- Sits in the lid of a small combat robot, over the main power switch. It leads a 2.5 mm hex key to the switch's screw, keeps that screw from coming out, and shows that power is on.
- Datum: top face of the lid, on the axis of its 8 mm hole. The lid is 1.52 mm thick.
- Switch screw: on the same axis, head 5.5 mm across, its top 6.8 mm below the datum when closed. Pitch 0.5 mm; it rises to open. Three turns are wanted, and no more.
- Lamp: 3 mm, 4.8 mm below the datum, its tip 11.3 mm from the axis and pointing at it. The light must be seen from above.
- Nothing may stand more than 6 mm above the lid, as the robot also runs upside down.
- Three a year.

The screw may rise by 3 x 0.5 = 1.5 mm, so the guide needs a stem that ends 5.3 mm below the lid's top, where the head meets it. The stem is 7.8 mm across for the 8 mm hole. Its bore is 4.4 mm, smaller than the 5.5 mm head, so the screw can't pass.

In the head the bore narrows to 3.5 mm. A 2.5 mm key measures 2.9 mm over its corners, so it enters easily and is still led straight. The head is 11.5 mm across and 3.8 mm high, which leaves a ring 1.75 mm wide to bond to the lid, and its top edge is rounded by 1 mm.

The stem hangs in front of the lamp and takes in its light. I print the guide in translucent PETG, solid, so that the light carries up into the head; an opaque colour would leave it dark with the power on. It stands on its head on the bed, which needs no support.

The part in CadQuery (millimetres):

```python
"""Switch guide. Leads the hex key to the switch, keeps its screw from falling out, and glows over the lamp."""

import cadquery as cq

WHEEL_D = 50.8
AXLE_Z = WHEEL_D / 2
RAIL_H = 31.8
RAIL_TOP = AXLE_Z + RAIL_H / 2
LID_T = 1.52
LID_TOP = RAIL_TOP + LID_T
GUIDE_D = 11.5
GUIDE_H = 3.8
GUIDE_BORE = 3.5
GUIDE_HOLE_D, GUIDE_RELIEF_D = 8, 4.4
LEAD_IN = 0.4
SWITCH_Z = 26.5
CONTACT_LIFT, CONTACT_L, CONTACT_HEAD_H, CONTACT_PITCH, CONTACT_TURNS = 1.5, 6, 2, 0.5, 3
CONTACT_Z = SWITCH_Z + CONTACT_LIFT + CONTACT_L
GUIDE_STEM = LID_TOP - CONTACT_Z - CONTACT_HEAD_H - CONTACT_TURNS * CONTACT_PITCH

guide = (
    cq.Workplane("XY")
    .circle(GUIDE_D / 2)
    .extrude(GUIDE_H)
    .faces(">Z")
    .edges()
    .fillet(1)
    .faces("<Z")
    .workplane()
    .circle(GUIDE_HOLE_D / 2 - 0.1)
    .extrude(GUIDE_STEM)
    .faces("<Z")
    .edges()
    .chamfer(LEAD_IN)
    .faces("<Z")
    .workplane()
    .cboreHole(GUIDE_BORE, GUIDE_RELIEF_D, GUIDE_STEM)
)

result = guide
```
